- Closes the top of the oil-filled body of a knee strut, and seals and wipes the plunger that slides through it.
- Datum: the shoulder on the body where this part seats; heights up the strut.
- Body: M42 × 1 male thread up to 12 mm, with an O-ring groove from 1.5 to 3.5 mm that needs a smooth 42.4 mm bore round it.
- Guide sleeve inside the body: its top is at 12 mm and must be held down.
- Plunger: 33 mm, polished. Rod seal: O-ring of 2.5 mm cord, squeezed to 2.12 mm, with a 1.3 mm back-up ring on the outer side. Snap-in wiper: 33 × 39 × 3.5 mm.
- Room: 49 mm between the knee's cheeks; the plunger's end fitting comes down to 29.2 mm.
- Pressure: 120 bar at its peak. Snow and grit outside, −20 °C.
- 250 a year.

Every working surface here is round and shares one axis, so the collar is turned from 7075-T6.

It is 45.2 mm across, which leaves 1.9 mm to each cheek, and 25.5 mm high, which stays 3.7 mm under the descending fitting. The first 3.5 mm of bore is smooth for the body's O-ring, with a tapered lead that rises 0.45 mm, more than the ring is squeezed. Six millimetres of thread follow, then a face at 12 mm that clamps the sleeve.

The wall over the O-ring is 1.4 mm: 12 MPa × 21.2 / 1.4 = 182 MPa, well within the alloy. Above the sleeve a 33.2 mm bore clears the plunger. It holds a 4.6 mm wide groove for seal and back-up ring, and above that the wiper's groove, closed by a 0.9 mm lip that the wiper snaps behind. Two shallow lines run round the outside.

The rim that seats on the body's shoulder is 0.65 mm wide, between the O-ring's lead and a chamfer outside of only 0.3 mm. A chamfer of 0.8 mm would leave 0.15 mm, an edge that tightening or a knock can dent.

The model, in CadQuery:

```python
"""Knee collar."""

import cadquery as cq

LEAD_IN, BREAK = 0.5, 0.3
SPIGOT = 12
SEAL_GROOVE = 3.3
SEAL_SQUEEZED = 2.12
BACK_UP = 1.3
MOUTH = 0.4
MOUTH_LEAD = (0.45, 1)
SEAL_AT = 14.5
WIPER = (3, 3.5)
WIPER_LIP = (2, 0.9)
COLLAR_LINES = [(0, 3, 0.45), (5, 1, 0.15)]  # under the band, cutter's diameter, depth

rod = 33
thread = 42  # between body and collar
collar_length = 25.5
collar = 45.2
collar_band = 7.5


def grooved(r, bottom, start, width):
    """Profile points of a square groove, in the direction of width."""
    return [(r, start), (bottom, start), (bottom, start + width), (r, start + width)]


def sealed_mouth(d, depth):
    """Profile points of a sealed female thread, from its face inward: a smooth mouth for the O-ring, the thread and a relief."""
    r = (d + MOUTH) / 2
    return [(r + MOUTH_LEAD[0], 0), (r, MOUTH_LEAD[1]), *grooved(r, d / 2, 3.5, depth - 6), (r, depth)]


def collar_outside():
    r = collar / 2
    return [(r - 0.7, collar_length), (r, collar_length - 0.7), (r, BREAK), (r - BREAK, 0)]  # the small chamfer leaves width to the seating rim


def collar_inside():
    r, wiper, lip = rod / 2 + 0.1, rod / 2 + WIPER[0], rod / 2 + WIPER_LIP[0]
    foot, under = collar_length - WIPER[1], collar_length - WIPER_LIP[1]
    return [*sealed_mouth(thread, SPIGOT), (r + LEAD_IN, SPIGOT), (r, SPIGOT + LEAD_IN), *grooved(r, rod / 2 + SEAL_SQUEEZED, SEAL_AT, SEAL_GROOVE + BACK_UP),
            (r, foot), (wiper, foot), (wiper, under), (lip, under), (lip, collar_length - BREAK), (lip + BREAK, collar_length)]


ring = cq.Workplane("XZ").polyline(collar_outside() + collar_inside()).close().revolve(360, (0, 0, 0), (0, 1, 0))
for under, d, depth in COLLAR_LINES:
    line = (
        cq.Workplane("XZ")
        .moveTo((collar + d) / 2 - depth, collar_length - collar_band - under)
        .circle(d / 2)
        .revolve(360, (0, 0, 0), (0, 1, 0))
    )
    ring = ring.cut(line)

result = ring
```
